- Job: push the lowest Go stone out from under a stack, and hold the stack up meanwhile.
- Datum: the arm's vertical axis, at deck level; x right, y back, mm.
- Drive: a servo horn with a hub 7.0 across, its blade's underside 4.9 above the deck, and a 2.1 hole in the blade 11 from the axis. Stall torque 0.18 N m.
- Stack: 29 stones, each 18.5 across, 5.3 thick, 1.6 g, in a tube of 21 bore at (33.5, -4.2), mouth 6.5 above the deck.
- Target: a spot at (33.5, -32.2), to be reached within about 1.5 mm.
- Swing: from 24° to -29° against +x. At 24° the next stone must drop freely.
- Obstacles on the deck: a post at (48.5, 14.5), 5.4 across corners; screw heads 0.6 high at (0, 8.6) and (0, -19.3); screw heads 1.8 high and 4.5 across at (45.9, -19.7) and (-1.5, 14.8); the servo's boss, 1.3 high, 11.8 across on the axis and reaching forward to (0, -9.0).
- Sorting fork: waits round the target at the arm's own height. Its prongs stand 21 apart, with round tips 3.4 across centred at (21.3, -28.7) and (45.7, -28.7).
- Made 300 times a year, for classroom use.

Everything here happens within the height of one stone. A 3 mm acrylic sheet under the horn's blade runs from 1.9 to 4.9 mm above the deck: 0.6 mm over the servo's boss, clear of the low screw heads, and 0.4 mm below the second stone. A flat outline like this is laser work.

The finger is 8.6 wide and reaches 46.5 mm, which passes the post by 1.3 mm and the tall screw head by 1.2 mm. At 24° it is 2.8 mm outside the bore. A pocket of 10 mm radius at its root takes the stone, whose own radius is 9.25. The pocket's rounded corner then reaches 0.2 mm inside the bore; a centred stone clears it by 1 mm.

The finger pushes the stone square to its edge, which alone would leave it 3.6 mm to the left of the target. The fork's near prong guides it to within about 1.6 mm, so the fork must be waiting there before the arm swings. That is still 0.1 mm more than asked: the stone ends 1.25 mm to the left and 1 mm too far forward. The swing should end at -28°, which leaves it 1.3 mm off. At -29° the finger is 8.8 mm clear of the near prong and 6 mm clear of the far one.

Behind the finger the arm widens to a tail with its corner at 31 along and 16.5 across. At -29° the stack's middle is still 2 mm inside the tail's edge, so the stack cannot follow the stone down.

A 7.2 bore centres the arm on the hub, and one M2 screw in a tapped hole drives it. At stall that screw carries 0.18 / 0.011 = 16 N. Pushing a stone takes 2 x 0.4 x 0.46 N x 34 mm = 0.013 N m.

The model, in CadQuery:

```python
"""Feed arm, its finger along +x; z = 0 is its underside, 1.9 above the deck."""

import math
import cadquery as cq

SHEET = 3.0
M2 = 2.0
HORN_SCREW_R = 11.0
ARM_HUB_R, ARM_BORE, ARM_EDGE_R = 8.3, 7.2, 1.0
FEED_REACH, FINGER_W = 46.5, 8.6
FINGER_ROOT = 40.0
POCKET_FROM, POCKET_TO, POCKET_R = (21.0, -11.2), 30.5, 10.0
FEED_TAIL = (31.0, 16.5)


def tangent(point, centre, radius, side):
    """Where a line from the point touches the circle; side 1 is anticlockwise of the point."""
    dx, dy = point[0] - centre[0], point[1] - centre[1]
    angle = math.atan2(dy, dx) + side * math.acos(radius / math.hypot(dx, dy))
    return centre[0] + radius * math.cos(angle), centre[1] + radius * math.sin(angle)


def near(body, *points):
    """The body's upright edges at these points."""
    return body.edges("|Z").filter(
        lambda e: any(math.dist((e.Center().x, e.Center().y), p) < 0.01 for p in points)
    )


def feed_arm_blank():
    half, tip = FINGER_W / 2, FEED_REACH - FINGER_W / 2
    front, back = tangent(POCKET_FROM, (0, 0), ARM_HUB_R, -1), tangent(FEED_TAIL, (0, 0), ARM_HUB_R, 1)
    blank = (
        cq.Workplane("XY")
        .moveTo(*front)
        .lineTo(*POCKET_FROM)
        .radiusArc((POCKET_TO, -half), POCKET_R)  # the pocket takes the stone
        .lineTo(tip, -half)
        .threePointArc((FEED_REACH, 0), (tip, half))
        .lineTo(FINGER_ROOT, half)
        .lineTo(*FEED_TAIL)
        .lineTo(*back)
        .threePointArc((-ARM_HUB_R, 0), front)
        .close()
        .extrude(SHEET)
    )
    blank = near(blank, POCKET_FROM, FEED_TAIL).fillet(ARM_EDGE_R)
    return near(blank, (FINGER_ROOT, half)).fillet(2 * ARM_EDGE_R)


result = (
    feed_arm_blank()
    .faces(">Z")
    .workplane(origin=(0, 0, SHEET))
    .hole(ARM_BORE)
    .pushPoints([(HORN_SCREW_R, 0)])
    .hole(M2)
)
```
